- Closes the front of an electric rod cylinder, guides its rod and carries the whole unit on the machine.
- Datum: the mounting face; distances run rearward.
- Machine: 35 mm d11 pilot ahead of the face. The rod end's shoulder comes back to 29 mm ahead of it.
- Barrel: 53 mm square, front end at 29 mm, 40 H8 bore, M6 threads on a 38 mm square.
- Four special bolts join cap and barrel, and the machine's four M6 screws go into threads in their heads. Heads are 10 mm across and 22.5 mm long and must lie below the face; each M6 shank is 22 mm long, with 16 mm in the barrel.
- Rod 20 mm, in a bush 20 x 23 x 20 mm, with a wiper 20 x 26 x 4 mm.
- Piston nose, 29 mm across, comes forward to 10 mm and meets a rubber washer, 31 x 21 x 2 mm. Behind the nose the piston is 39 mm across, and that shoulder comes forward to 33 mm.
- A breather disc, 10 x 3 mm, flush in the top.
- Thrust 1,357 N peak, both ways; no side load. Dusty hall.
- Quantity: 1,000 a year.

Rod, pilot and barrel have to share one axis, so this is a lathe part: 6061-T6, from round-cornered square bar, turned from both ends, then drilled.

The boss is 34.85 mm across, inside d11, and 20 mm long. Its length houses the wiper near the mouth and most of the bush behind it. The bush runs from 12 mm ahead of the face to 8 mm behind it. Around it the boss still has 5.9 mm of wall. At the rear a 3 mm spigot centres the cap in the barrel, and a 31 mm pocket takes washer and piston nose.

The counterbores are 11.5 mm wide and 23 mm deep, so the bolt heads end 0.5 mm below the face and clamp a 6 mm floor. The outer corners have a 7.5 mm radius centred on the bolts, which leaves an even 1.75 mm of wall outside each counterbore.

The part in build123d (millimetres):

```python
"""Front cap."""

from build123d import *

EDGE = 0.4  # broken edges
LEAD_IN = 0.5  # mouths of bores, ends of spigots
FINE_EDGE = 0.3
PILOT_PLAY = 0.05
M6_CLEAR = 6.6
BODY = 53
BOLT_SQUARE = 38  # ISO 15552 size 40
BODY_R = (BODY - BOLT_SQUARE) / 2
BORE = 40  # the barrel's, H8; it centres the cap
SPIGOT_L = 3
POCKET_D = 31  # takes a buffer and the end of the piston
BREATHER_D, BREATHER_T = 10, 3
PLENUM_D, PLENUM_DEEP, VENT_D = 8, 4, 3  # under the breather
CAP_L = 29
BOSS_D, BOSS_PLAY, BOSS_L = 35, 0.15, 20  # ISO 15552 size 40 pilot, d11
BOSS_ROOT_R = 0.4
CAP_BREATHER_AT = 20.5
CAP_POCKET_AT = 8
MOUTH_D, MOUTH_L = 24, 2
WIPER_D, WIPER_W = 26, 4  # groove of a 20 x 26 rod wiper
ROD_PASS = 21
BUSH_D = 23
BUSH_L = 20
CAP_CBORE_D = 11.5
CAP_CBORE_DEEP = 23
BOLTS = [(x * BOLT_SQUARE / 2, y * BOLT_SQUARE / 2) for x, y in ((1, 1), (-1, 1), (-1, -1), (1, -1))]
UP = (Align.CENTER, Align.CENTER, Align.MIN)


def disc(d, z0, z1, mode=Mode.ADD):
    with Locations((0, 0, z0)):
        Cylinder(d / 2, z1 - z0, align=UP, mode=mode)


def bore(d, z0, z1):
    disc(d, z0, z1, Mode.SUBTRACT)


def sink(d, z, way, size=LEAD_IN):
    """A 90 degree countersink at the mouth of a hole that runs from z along way (1 or -1)."""
    with Locations(Location((0, 0, z), (0 if way > 0 else 180, 0, 0))):
        Cone(d / 2 + size, d / 2 - size, 2 * size, align=UP, mode=Mode.SUBTRACT)


def rims(builder, *circles):
    """The round edges about the piece's axis at each (diameter, z)."""
    return [e for e in builder.edges().filter_by(GeomType.CIRCLE) for d, z in circles
            if abs(e.radius - d / 2) < 1e-4 and (e.arc_center - Vector(0, 0, z)).length < 1e-4]


def outline(builder, z):
    return builder.faces().filter_by(Plane.XY).filter_by_position(Axis.Z, z - 1e-3, z + 1e-3).sort_by(SortBy.AREA)[-1].outer_wire().edges()


def on_top(z):
    """A place on the cap's top face, with its z pointing into the metal."""
    return Location((0, BODY / 2, z), (90, 0, 0))


def breather_seat(z, vent_z):
    with Locations(on_top(z)):
        bore(BREATHER_D, 0, BREATHER_T)
        sink(BREATHER_D, 0, 1, FINE_EDGE)
        bore(PLENUM_D, 0, PLENUM_DEEP)
    with Locations(on_top(vent_z)):
        bore(VENT_D, 0, (BODY - POCKET_D) / 2 + 1)


boss, spigot, end = BOSS_D - BOSS_PLAY, BORE - PILOT_PLAY, CAP_L + SPIGOT_L
with BuildPart() as cap:
    with BuildSketch():
        RectangleRounded(BODY, BODY, BODY_R)
    extrude(amount=CAP_L)
    chamfer(outline(cap, 0) + outline(cap, CAP_L), EDGE)
    disc(boss, -BOSS_L, 0)
    fillet(rims(cap, (boss, 0)), BOSS_ROOT_R)
    disc(spigot, CAP_L, end)
    bore(ROD_PASS, -BOSS_L, end)
    bore(MOUTH_D, -BOSS_L, -BOSS_L + MOUTH_L)
    bore(WIPER_D, -BOSS_L + MOUTH_L, -BOSS_L + MOUTH_L + WIPER_W)
    bore(BUSH_D, CAP_POCKET_AT - BUSH_L, end)
    bore(POCKET_D, CAP_POCKET_AT, end)
    chamfer(rims(cap, (boss, -BOSS_L), (MOUTH_D, -BOSS_L), (spigot, end), (POCKET_D, end), (BUSH_D, CAP_POCKET_AT)), LEAD_IN)
    with Locations(BOLTS):
        bore(M6_CLEAR, 0, CAP_L)
        bore(CAP_CBORE_D, 0, CAP_CBORE_DEEP)
    breather_seat(CAP_BREATHER_AT, CAP_BREATHER_AT)

result = cap.part
```
